- Turns two swing arms together, to lift brushes off the floor.
- Datum: middle of the shaft, x 0.
- Plain plastic bushes, 20.2 mm bore, in two walls: x ±322 to ±348.6. The shaft is pushed in from one side through both.
- Arms: 6 mm plates, x ±349 to ±355, which must not slip on the shaft. Each is held by an M8 screw and washer in the shaft's end, and must come off without disturbing the rest.
- Lift lever: 12 mm thick, at x 140, bored to fit the shaft, held by a 5 mm cross pin that stands upright when the arms are at work.
- An actuator pulls the lever up, or on the roller's shaft pushes it down, with 750 N at 80 mm. Swing is under 25°, slow, in dust.
- Two per robot, 600 a year.

The shaft has to slide through two bushes and a lever, so it keeps one diameter from end to end. Bright C45 bar, 20 mm, needs no turning: it is sawn to 709 mm, milled at the ends, drilled and zinc plated.

This force twists the shaft with 750 × 0.08 = 60 N·m and bends it between the bushes with 750 × 0.182 × 0.462 / 0.644 = 98 N·m. At the 5 mm pin hole that gives 48 MPa of torsion and 217 MPa of bending, about 230 MPa together, against some 400 MPa for bright C45.

Two flats, 15 mm apart, drive each arm. They need no key and let the arm come straight off. They are 5.5 mm long and the arm is 6 mm thick, so the shaft ends 0.5 mm below the arm's face and the washer clamps the arm against the step. With both arms sharing the torque, the flats' edges see about 190 MPa; if one side jams, they can yield.

Each end has an M8 thread 18 mm deep.

The model, in CadQuery:

```python
"""Cross shaft. It lies along Z, which is the brief's x, with its middle at the origin; the upright pin runs along Y."""

import math
import cadquery as cq

SIDES = (1, -1)  # the two ends, and the two flats of each
ARM_T = 6
SHAFT_D = 20
SHAFT_FLATS = 15
ARM_X = 349
LEVER_X = 140
LEVER_PIN = 5


def tand(a):
    return math.tan(math.radians(a))


def tapped_end(d, z, way, depth):
    """A blind tapped hole in a shaft's end at z, going in along way; the tap drill goes on and leaves its point."""
    core = (d - PITCH[d]) / 2 + (d == 8) * 0.025
    section = [(0, 0), (d / 2, 0), (d / 2, depth), (core, depth), (core, depth + 4), (0, depth + 4 + core / tand(59))]
    return (
        cq.Workplane("XZ")
        .polyline([(r, z + way * v) for r, v in section])
        .close()
        .revolve(360, (0, 0), (0, 1))
    )


PITCH = {3: 0.5, 4: 0.7, 5: 0.8, 6: 1, 8: 1.25}
SHAFT_HALF = ARM_X + ARM_T - 0.5

shaft = cq.Workplane("XY").circle(SHAFT_D / 2).extrude(SHAFT_HALF, both=True)
for end in SIDES:
    flats = (
        cq.Workplane("XY", origin=(0, 0, end * (ARM_X + ARM_T / 2)))
        .pushPoints([(s * (SHAFT_FLATS / 2 + 3), 0) for s in SIDES])
        .box(6, SHAFT_D, ARM_T)
    )
    shaft = shaft.cut(flats).cut(tapped_end(8, end * SHAFT_HALF, -end, 18))

lever_pin = cq.Workplane("XZ", origin=(0, 0, LEVER_X)).circle(LEVER_PIN / 2).extrude(SHAFT_D, both=True)
shaft = shaft.cut(lever_pin)

result = shaft
```
